- Hangs a stainless adhesive bar, 340 mm long, from a vertical slide. The bar's feed pipe must carry no load.
- Slide: aluminium plate with a groove in its front, 50.1 mm wide, 2 deep and open at the bottom. It runs 57 mm up from the slide's lower end and can be tapped.
- Bar: its flat back lies 12 mm in front of the groove's floor, and its top 3 mm below the slide's end. It may be welded.
- The bar must hang level each time it is refitted after cleaning.
- Load: 5 kg in use. If one end of the bar lands on an obstacle, the lift and its weight push with up to 580 N, 170 mm off centre.
- Solvent, oil and moisture. Twelve a year.

Refitting level without measuring means that the groove must do the aligning. Bright flat bar, 50 x 12 mm, fits it as drawn, so the sides need no machining. The 12 mm also fills the distance to the bar's back exactly. Such bar is drawn to h11, up to 0.16 mm under its 50 mm, so it has 0.1 to 0.26 mm of play in the groove. Over the 47 mm that lie in the groove, this could tip the bar by 0.7 to 1.9 mm from end to end. Whoever refits it must therefore press the lug against the same side of the groove each time while tightening the screws; that side then sets the bar level.

I use 304, which welds to the stainless bar and stands the cleaning. The lug is 62 mm long. It laps the bar's back by 12 mm for the weld, bridges the 3 mm gap and lies 47 mm up the groove.

Four M6 screws, on 32 x 24 mm, hold it in. The bad case is a jammed bar end: 580 N x 170 mm = 99 N m in the lug's plane. Across the lower pair of holes that is about 29 MPa, and the groove's sides help the screws against turning. Sawing and four drilled holes finish it. Pickling and passivation come after it is welded to the bar, because the weld's heat would undo them.

CAD program (build123d, mm):

```python
"""Bar lug. Carries the bar, so that the pipe only feeds it.

The solid stands on z = 0, 15 below the slide's lower end; its back, which lies on the groove's floor, is y = -6.
The constants below are in the whole machine's coordinates."""

from typing import NamedTuple
from build123d import *

Y = Vector(0, 1, 0)
UPRIGHT = (Align.CENTER, Align.CENTER, Align.MIN)
HANGING = (Align.CENTER, Align.CENTER, Align.MAX)
PITCH = {3: 0.5, 4: 0.7, 5: 0.8, 6: 1, 8: 1.25, 10: 1.5, 12: 1.75}
CORE = {3: 2.5, 4: 3.3, 5: 4.2, 6: 5, 8: 6.8, 10: 8.5, 12: 10.2}
CLEARANCE = {3: 3.4, 4: 4.5, 5: 5.5, 6: 6.6, 8: 9, 10: 11, 12: 14}
COUNTERBORE = {3: 6.5, 4: 8, 5: 10, 6: 11, 8: 15}
HEADS = {  # diameter, height, key
    "Cap": {3: (5.5, 3, 2.5), 4: (7, 4, 3), 5: (8.5, 5, 4), 6: (10, 6, 5), 8: (13, 8, 6)},
    "Button": {4: (7.6, 2.2, 2.5), 5: (9.5, 2.75, 3), 6: (10.5, 3.3, 4), 8: (14, 4.4, 5)},
    "Countersunk": {d: (2.24 * d, 0.62 * d, key) for d, key in ((4, 2.5), (5, 3), (6, 4), (8, 5))},
}
CELL = 40


class Guide(NamedTuple):
    """A profile rail and its square ball block (ISO 12090-1)."""

    rail_w: float
    rail_h: float
    seat: float  # rail under a screw's head
    screw: int
    block_w: float
    block_l: float
    height: float
    gap: float
    across: float
    along: float


GUIDE_15 = Guide(15, 15, 9.7, 4, 34, 61.4, 28, 4.3, 26, 26)
MAIN_Y = -370
MAIN_FACE = MAIN_Y + CELL / 2
CARRIAGE_T = 12
CARRIAGE_Y = MAIN_FACE + GUIDE_15.height
SPACER_L = 42
HEAD_T = 10
HEAD_Y = CARRIAGE_Y + CARRIAGE_T + SPACER_L
HEAD_FACE = HEAD_Y + HEAD_T
LIFT_X = -95
SLIDE_Y = HEAD_FACE + GUIDE_15.height
SLIDE_T = 12
SLIDE_Z = 905
LUG_W, LUG_L, LUG_LAP, LUG_GROOVE = 50, 62, 12, 2  # the bar's lug lies in a groove of the slide plate, which sets the bar square
VALVE_D = 45
BAR_Y = SLIDE_Y + SLIDE_T + VALVE_D / 2
BAR_W = 25
BAR_H = 30
BAR_Z = 872
BAR_LUG_T = BAR_Y - BAR_W / 2 - (SLIDE_Y + SLIDE_T - LUG_GROOVE)


class Holes(NamedTuple):
    """Like holes, entered at `points` along `along`.
    kind: cut (by laser), drill, ream, spot (flat-bottomed; size is the diameter); tap, blind (tapped), sink, cbore (size is the screw's)."""

    kind: str
    size: float
    points: list
    along: Vector
    depth: float
    step: float = 0  # depth of a counterbore
    pitch: float = 0  # of a fine thread


def grid(xs, ys, zs):
    each = lambda v: v if isinstance(v, (list, tuple)) else [v]
    return [Vector(x, y, z) for x in each(xs) for y in each(ys) for z in each(zs)]


def about(middle, *halves):
    """Both sides of the middle, for each half spacing in turn."""
    spots = [middle]
    for half in halves:
        spots = [s + way * half for s in spots for way in (-1, 1)]
    return spots


def aim(point, way):
    """A place whose z points along `way`."""
    return Plane(origin=point, z_dir=way).location


def on(plane, *tables):
    """Holes given in the product's coordinates, as the piece that lies on `plane` has them."""
    local = plane.to_local_coords
    return [h._replace(points=[local(p) for p in h.points], along=local(plane.origin + h.along)) for h in tables]


def blind_depth(size, thread):
    return round(thread + 4 * PITCH[size])


def bore(tables):
    """Cuts the holes in the part that is being built."""
    for h in tables:
        with Locations(*[aim(p, -h.along) for p in h.points]):
            Cylinder((CLEARANCE[h.size] if h.kind in ("sink", "cbore") else h.size) / 2, h.depth, align=HANGING, mode=Mode.SUBTRACT)
            if h.kind == "sink":
                head = HEADS["Countersunk"][h.size][0] / 2
                Cone(0, head, head, align=HANGING, mode=Mode.SUBTRACT)
            if h.kind == "cbore":
                Cylinder(COUNTERBORE[h.size] / 2, h.step, align=HANGING, mode=Mode.SUBTRACT)
            if h.kind == "blind":
                Cylinder(CORE[h.size] / 2, blind_depth(h.size, h.depth), align=HANGING, mode=Mode.SUBTRACT)


SLIDE_FACE = SLIDE_Y + SLIDE_T
LUG_SCREWS = grid(about(LIFT_X, 16), SLIDE_FACE - LUG_GROOVE, (SLIDE_Z + 13, SLIDE_Z + 37))
PIPE_MOUTH = Vector(LIFT_X, BAR_Y, BAR_Z + BAR_H)
BAR_LUG_AT = Plane((LIFT_X, SLIDE_FACE - LUG_GROOVE + BAR_LUG_T / 2, PIPE_MOUTH.Z - LUG_LAP))
BAR_LUG_HOLES = on(BAR_LUG_AT, Holes("drill", CLEARANCE[6], LUG_SCREWS, Y, BAR_LUG_T))

with BuildPart() as lug:
    Box(LUG_W, BAR_LUG_T, LUG_L, align=UPRIGHT)
    bore(BAR_LUG_HOLES)

result = lug.part
```
